The cell keeps a telescope's cross lines and one lens at exact distances behind the eye lens. It slides into the eyepiece tube. All distances are from its eye end.

- The tube's bore is 19 mm, its outside 21 mm. The cell hangs on the tube's end face, where the eyecup, of 20.5 mm bore, clamps it.
- The eye lens, 20 mm across, presses its curved face on the cell's end, touching on a 16.1 mm circle.
- The cross lines are on the forward face of a glass disc, 16 x 1.5 mm. That face lies at 28.3 mm.
- The view is limited there to an 8 mm circle.
- A 12 mm lens with a 1.5 mm edge has its flat face at 56.5 mm, facing the eye.
- The cell's centre of mass lies up to 130 mm from the tilt pivot, on the side that is already heavy: 15 g at most.
- No glints. 1,000 a year.

Weight and glints both point to aluminium. The cell has about 4.1 cm³ of metal, or 11 g in 6061-T6; in brass it would be 35 g. Black anodising darkens every face without paint that could flake on to the cross lines.

It is turned from bar. The rear part is 18.8 mm outside, a sliding fit in the tube, and 16.1 mm inside, which takes the glass disc and gives the eye lens its edge to rest on. A flange 20 mm across and 0.8 mm thick hangs on the tube's end.

At 28.3 mm a web 1.5 mm thick, with an 8 mm hole, serves as field stop and as the shoulder for the disc. The cross lines therefore lie against it, in the right plane.

Ahead of the web the cell narrows to 14 mm. The lens is glued in a 12.1 mm seat, 2.5 mm deep, with its flat face on a ledge at 56.5 mm.

The model, in OpenSCAD:

```openscad
// Eyepiece cell. Its flange lies between the eye lens and the draw tube; it holds the reticle behind the field stop, and the relay lens.

$fn = 96;

MOUNT_D = 14;
MOUNT_BORE = 11;
MOUNT_SEAT_D = 12.1;
MOUNT_SEAT = 2.5;
EYEPIECE_D = 18.8;
EYEPIECE_BORE = 16.1;
EYEPIECE_FLANGE_D = 20;
EYEPIECE_FLANGE = 0.8;
RETICLE_AT = 28.3;  // the reticle lies in the focus of both its neighbours
RELAY_AT = 56.5;
FIELD_STOP_D = 8;
FIELD_STOP_T = 1.5;
CHAMFER = 0.5;

// A half section of [diameter, z], revolved about z.
module turned(corners) {
    rotate_extrude()
        polygon([for (c = corners) [c[0] / 2, c[1]]]);
}

stop = RETICLE_AT + FIELD_STOP_T;
end = RELAY_AT + MOUNT_SEAT;

turned([
    [EYEPIECE_BORE, 0], [EYEPIECE_FLANGE_D, 0], [EYEPIECE_FLANGE_D, EYEPIECE_FLANGE], [EYEPIECE_D, EYEPIECE_FLANGE],
    [EYEPIECE_D, stop - CHAMFER], [EYEPIECE_D - 2 * CHAMFER, stop], [MOUNT_D, stop], [MOUNT_D, end],
    [MOUNT_SEAT_D, end], [MOUNT_SEAT_D, RELAY_AT], [MOUNT_BORE, RELAY_AT],
    [MOUNT_BORE, stop], [FIELD_STOP_D, stop], [FIELD_STOP_D, RETICLE_AT], [EYEPIECE_BORE, RETICLE_AT],
]);
```
